- Base of a wafer-cleaning module, bench-built, then lowered into a tub. Datum: spindle axis; x right, y back.
- Tub: ledges outside x ±224.5, M5 threads (±231.5,−222), (±231.5,298). It passes a 4 mm stud at (−206,349), rims at x ±244.5; walls at y −290, 356.
- Above: PVDF bowl, 18 to 40 °C, M5 threads (±120,−165), (−205,−20), (150,20), (−105,170), (105,90).
- Below: spindle neck 60, four M6 on 114 circle at 45°; 25 mm column, x 84, moving y 138–306; rails, M3, x 34/134, y 98–298 every 40; screw supports, M5, x 161/213, y 44/334; motor, M4, (167/207,12); switch, M3, (172/202,310); gate cylinder, M16x1.5, (0,−253).
- Rinse-arm shaft 15 at (−160,92.5), three M4 on 44 circle from +y.
- Pipes 50.8 (−30,150), 48.3 (−95,305); fittings 20 across (178,−79), (85,−175), (−143,133); grommets 32 (206,−192), (−195,310), (−196,−233).
- Estimated 55 kg; lifted by M8 eyes. Chemical drips. 25 yearly.

Everything in the module takes its position from this plate, so I make it one flat piece: 8 mm 316L, which resists the drips. Outline and large openings are laser cut; screw holes are drilled and tapped.

It is 478 wide. That passes the tub's rims with 5.5 to spare at each side and still laps the ledges by 14.5.

Thickness follows the threads: 8 mm gives the M8 lifting eyes one diameter of engagement. With 540 N in the middle of the 449 span, and 530 of solid width, the stress is 540 × 449 / 4 / (530 × 8² / 6) = 11 MPa.

The bowl's M5 screws pass through 6.6 mm holes. Warmed by 20 K, PVDF outgrows steel by about 206 × 0.0001 × 20 = 0.4 mm at the farthest screw, and the holes allow 0.8.

The column's slot is 29 wide, 2 clear at each side. The spindle's hole is 60.3, close enough to centre it.

The model, in build123d:

```python
"""Deck."""

import math
from build123d import *

UP = (0, 0, 1)
DOWN = (0, 0, -1)
RIGHT = (1, 0, 0)
CLEAR = {3: 3.4, 4: 4.5, 5: 5.5, 6: 6.6, 8: 9, 10: 11, 12: 12.5, 16: 16.5, 22: 22.3}  # holes for screws and panel threads
SHEET = 1.5
HOOD_W = 532
DECK_BOLT_IN, DECK_BOLT_Y = 33, (70, 590)
AXIS_X, AXIS_Y = HOOD_W / 2, 292
DECK_T = 8
DECK_HALF = 239
DECK_Y = (-270, 352)
DECK_WAYS, DECK_WAY_D, DECK_NOTCH = [(206, -192), (-195, 310), (-196, -233)], 32, (20, 12)  # for the hood's lines
DECK_EYES = [(-215, -185), (190, -245), (-190, 245), (190, 245)]  # M8, for the eye bolts that lift the process module
BOWL_SCREWS = [(-120, -165), (120, -165), (-205, -20), (150, 20), (-105, 170), (105, 90)]
WAFER_Z = 1160
NECK_Y = -245
GATE_T = 15
GATE_PLAY = 0.5
GATE_Y = NECK_Y - GATE_PLAY - GATE_T / 2
EXHAUST_AT = (-30, 150)
EXHAUST_D = 50.8
DRAIN_AT = (-95, 305)
NECK_D = 60
FLANGE_PCD = 114
TRAVERSE, BRUSH_PARK = 168, 118  # stroke, and the tips' distance from the axis when withdrawn
BRUSH_L = 146
FLINGER_T = 7.5
FLINGER_GAP = 2.5
BRUSH_REACH = BRUSH_L + FLINGER_T + FLINGER_GAP
HEAD_Y = BRUSH_PARK + BRUSH_REACH
COLUMN_X = 84
COLUMN_IN = 32
COLUMN_Y = HEAD_Y + COLUMN_IN
SLOT_W = 29
SLOT_AT = (COLUMN_X, COLUMN_Y - TRAVERSE / 2)
RAIL_X = (34, 134)
RAIL_Y = 78
RAIL_L = 240
RAIL_PITCH = 40
RAIL_SCREW_Y = [RAIL_PITCH * (k + 0.5) for k in range(RAIL_L // RAIL_PITCH)]
SCREW_X = 187
PILLOW = (70, 24, 43)
PILLOW_Y = (32, 322)
PILLOW_SCREWS = 52
DRIVE_MOTOR_Y = -8
DRIVE_MOUNT_SCREWS = (40, 20)
HOME_Y = COLUMN_Y + 4
HOME_SCREWS = 30
SWING_L = 185
SWING_BEARING = 150
SWING_AT = (SWING_L * math.cos(math.radians(SWING_BEARING)), SWING_L * math.sin(math.radians(SWING_BEARING)))
PIVOT_PCD = 44
SPRAY_R = 195
SPRAY_RAKE = 20
LOWER_KNEE, LOWER_SHORT = 1100, 3  # the lower jet meets the wafer's back this far before its centre, and sweeps over it
LOWER_RAKE = math.degrees(math.atan2(WAFER_Z - LOWER_KNEE, SPRAY_R - LOWER_SHORT))
SPRAY_PIPES = [(-24, 1226, -SPRAY_RAKE), (-64, LOWER_KNEE, LOWER_RAKE)]  # over and under the wafer, both aimed at the axis, past the indexed supports: bearing, knee, rake
DRIP_BEARING = 137
STEP_TIE = (60, 1010)


def at(point, way=UP):
    """A place whose z points along way; on a wall its y points up."""
    return Location(Plane(point, x_dir=RIGHT if way in (UP, DOWN) else Vector(UP).cross(Vector(way)), z_dir=way))


def pair(apart, about=(0, 0)):
    return [(about[0] + i * apart / 2, about[1]) for i in (-1, 1)]


def ring(diameter, count, start=0):
    return [polar(diameter / 2, start + 360 * k / count) for k in range(count)]


DECK_BOLTS = [spot for y in DECK_BOLT_Y for spot in pair(HOOD_W - 2 * (SHEET + DECK_BOLT_IN), (0, y - AXIS_Y))]
SPRAY_AT = [polar(SPRAY_R, bearing) for bearing, *_ in SPRAY_PIPES] + [polar(SPRAY_R, DRIP_BEARING)]
RAIL_BOLTS = [(x, RAIL_Y + y) for x in RAIL_X for y in RAIL_SCREW_Y]
PILLOW_BOLTS = [spot for y in PILLOW_Y for spot in pair(PILLOW_SCREWS, (SCREW_X, y + PILLOW[1] / 2))]
DRIVE_MOUNT_BOLTS = pair(DRIVE_MOUNT_SCREWS[0], (SCREW_X, DRIVE_MOTOR_Y + DRIVE_MOUNT_SCREWS[1]))
HOME_BOLTS = pair(HOME_SCREWS, (SCREW_X, HOME_Y))
PIVOT_BOLTS = [(SWING_AT[0] + x, SWING_AT[1] + y) for x, y in ring(PIVOT_PCD, 3, 90)]


def boss(diameter, spots, way, length, mode=Mode.ADD):
    with Locations(*[at(spot, way) for spot in spots]):
        Cylinder(diameter / 2, length, align=(Align.CENTER, Align.CENTER, Align.MIN), mode=mode)


def drill(diameter, spots, way, depth):
    boss(diameter, spots, way, depth, Mode.SUBTRACT)


def pierce(diameter, spots, reach=500):
    """Holes right through, along z."""
    drill(diameter, [(x, y, -reach) for x, y in spots], UP, 2 * reach)


def slab(size, radius, zs, about=(0, 0), plane=Plane.XY, mode=Mode.ADD):
    """A rectangle with round corners, between two heights over the plane."""
    with BuildSketch(plane.offset(min(zs)), mode=Mode.PRIVATE) as outline:
        with Locations(about):
            RectangleRounded(size[0], size[1], radius) if radius else Rectangle(size[0], size[1])
    extrude(outline.sketch, abs(zs[1] - zs[0]), dir=plane.z_dir, mode=mode)


def window(size, radius, zs, about=(0, 0), plane=Plane.XY):
    slab(size, radius, zs, about, plane, Mode.SUBTRACT)


def obround(length, width, zs, about=(0, 0), angle=0, plane=Plane.XY, mode=Mode.ADD):
    with BuildSketch(plane.offset(min(zs)), mode=Mode.PRIVATE) as outline:
        with Locations(about):
            SlotCenterToCenter(length, width, rotation=angle)
    extrude(outline.sketch, abs(zs[1] - zs[0]), dir=plane.z_dir, mode=mode)


with BuildPart() as deck:
    slab((2 * DECK_HALF, DECK_Y[1] - DECK_Y[0]), 6, (0, DECK_T), (0, sum(DECK_Y) / 2))
    obround(TRAVERSE, SLOT_W, (0, DECK_T), SLOT_AT, 90, mode=Mode.SUBTRACT)
    pierce(NECK_D + 0.3, [(0, 0)])
    pierce(EXHAUST_D + 3.2, [EXHAUST_AT, DRAIN_AT])
    pierce(24, [SWING_AT, *SPRAY_AT])
    pierce(DECK_WAY_D, DECK_WAYS)
    window(DECK_NOTCH, 3, (0, DECK_T), (STEP_TIE[0] - AXIS_X, DECK_Y[1]))  # passes the stud of the hood cables' tie
    pierce(16, [(0, GATE_Y)])  # M16 x 1.5, the gate cylinder's nose
    pierce(CLEAR[6], BOWL_SCREWS)  # wide for M5, so that the warm bowl can grow
    pierce(CLEAR[5], DECK_BOLTS)
    pierce(8, DECK_EYES)  # M8
    pierce(6, ring(FLANGE_PCD, 4, 45))  # M6
    pierce(5, PILLOW_BOLTS)  # M5
    pierce(4, DRIVE_MOUNT_BOLTS + PIVOT_BOLTS)  # M4
    pierce(3, RAIL_BOLTS + HOME_BOLTS)  # M3

result = deck.part
```
